Between a 10 mm stepper motor and its gearbox sits the part that joins them and holds the rotor's front bush. On the gearbox side is a flat brass plate, 10 x 12 mm and 0.8 mm thick, through which two M1.6 screws come at ±4.0 mm from the motor's axis, along the long side. They reach 1.0 mm beyond the plate and mustn't touch the motor's can. On the other side is the can's flat steel end, 10 mm across, which is never taken off again. Its middle is open, 5.4 mm wide, and takes the bush's head, which is 4.0 mm across and 0.5 mm thick. The bush is 3.0 mm outside and 1.6 mm long under its head. Its end must stand out toward the gearbox, where a 3.03 mm hole in the plate centres on it. The motor weighs about 5 g. The part is used indoors, and the yearly quantity is 50,000.

Thickness is settled by the screws and the bush. At 1.2 mm, the screws' 1.0 mm of thread ends 0.2 mm short of the can, and the bush stands out 0.4 mm to centre the gearbox. Thinner than 1.0 mm and the screws would touch the can.

I stamp it from DC01 steel, which welds to the can's end, and nickel plate it after welding. The outline is the gearbox plate's 10 x 12 mm, because the screws at ±4.0 mm need metal round them. The four corners carry nothing and are cut off by 1.5 mm, with the edges rounded.

The centre hole is reamed to 2.98 mm and grips the bush by 0.02 mm. The two M1.6 threads are tapped in the plate itself. Nearly three turns of thread are enough for a 5 g motor, but they have to be tightened gently and locked.

The model, in CadQuery:

```python
"""Motor flange."""

import cadquery as cq

THREAD_D = 1.6
BOX_W = 10.0
BOX_H = 12.0
MOTOR_SCREW_Y = 4.0
GRIP = 0.02
FLANGE_T, FLANGE_CUT = 1.2, 1.5
ROTOR_BUSH_D = 3.0
MOTOR_SCREWS = [(0, MOTOR_SCREW_Y), (0, -MOTOR_SCREW_Y)]

flange = (
    cq.Workplane("XY")
    .rect(BOX_W, BOX_H)
    .extrude(FLANGE_T)
    .edges("|Z")
    .chamfer(FLANGE_CUT)
    .edges("|Z")
    .fillet(FLANGE_T / 2)
    .faces(">Z")
    .workplane(origin=(0, 0, FLANGE_T))
    .hole(ROTOR_BUSH_D - GRIP)
    .pushPoints(MOTOR_SCREWS)
    .hole(THREAD_D)
)

result = flange
```
